This core carries eight surface magnets in a servo motor and closes their magnetic circuit. Two identical cores sit end to end on the shaft, filling 60 mm.

To suppress cogging, the magnets of one core must stand 7.5° from those of the other, although both share one straight key. The shaft's seat is 22.015 mm; the key is 6 mm wide and stands 2.5 mm out of it. Each magnet is 17 mm wide, 29.8 mm long and 4.6 mm thick in the middle, with a flat back whose edges are broken by 0.3 mm. Its crown must lie 31.1 mm from the axis. The magnets are glued and then bandaged at that radius, so nothing else may reach it. One core passes half the peak torque, 5.25 N m, at up to 3000 rpm. Plan for 12,000 cores a year.

The rotor turns with its magnets' field, so its iron sees a nearly steady flux and can be solid. Pressed and sintered steel then gives flats, ribs and keyway from one die, with only the bore finished afterwards.

The 7.5° needs no second die. The keyway lies 3.75° off the middle between two poles. With one core turned over, the two errors add up to 7.5°. Both ends of the bore are countersunk, since either may go on first.

The flats lie 31.1 − 4.6 = 26.5 mm from the axis and are 17.3 mm wide, which leaves 0.3 mm for glue. Ribs between them end at 29.5 mm, below the bandage, and stand about 1.7 mm beside each magnet to place it.

Sintered steel bears little hoop stress, so the press fit is light and the key drives. The keyway is 4.4 mm deep with R2 corners, which clear the key and spread the stress.

CAD program (CadQuery, mm):

```python
"""Rotor core."""

import cadquery as cq

STACK_FRONT = 37.5
STACK_REAR = 103.5
END_PLATE_T = 3
CORE_FRONT = STACK_FRONT + END_PLATE_T
CORE_REAR = STACK_REAR - END_PLATE_T
CORE_LENGTH = CORE_REAR - CORE_FRONT
POLES = 8
SKEW = 7.5
ROTOR_CORE_R = 29.5
ROTOR_CORE_L = CORE_LENGTH / 2
MAGNET_SEAT = 26.5
MAGNET_W = 17  # this width cancels the cogging that the skew leaves
MAGNET_EDGE = 0.3  # its broken edges, and the radius in its seat
FIRST_POLE_ANGLE = SKEW / 2 + 0.5 * 360 / POLES
ROTOR_BORE = 22
KEY_W = 6
CORE_KEYWAY = (KEY_W + 0.06, 4.4, 2)  # width, depth and corner radius
LEAD_IN = 0.5

# Eight magnet seats between low ribs. The keyway on +y is off the middle between two poles by half the skew, so the second core is turned over.
width, depth, corner = CORE_KEYWAY

seats = (
    cq.Workplane("XY")
    .polarArray(MAGNET_SEAT + 6 / 2, FIRST_POLE_ANGLE, 360, POLES)
    .rect(6, MAGNET_W + 0.3)
    .extrude(ROTOR_CORE_L)
)

bore = (
    cq.Workplane("XZ")
    .polyline([
        (0, 0),
        (ROTOR_BORE / 2 + LEAD_IN, 0),
        (ROTOR_BORE / 2, LEAD_IN),
        (ROTOR_BORE / 2, ROTOR_CORE_L - LEAD_IN),
        (ROTOR_BORE / 2 + LEAD_IN, ROTOR_CORE_L),
        (0, ROTOR_CORE_L),
    ])
    .close()
    .revolve(360, (0, 0), (0, 1))
)

keyway = (
    cq.Workplane("XY")
    .box(width, ROTOR_BORE / 2 + depth, ROTOR_CORE_L, centered=(True, False, False))
    .edges("|Z and >Y")
    .fillet(corner)
)

core = (
    cq.Workplane("XY")
    .circle(ROTOR_CORE_R)
    .extrude(ROTOR_CORE_L)
    .cut(seats)
    .edges("|Z")
    .filter(lambda e: abs(e.Center().y) > 0.1)
    .fillet(MAGNET_EDGE)
    .cut(bore)
    .cut(keyway)
)

result = core
```
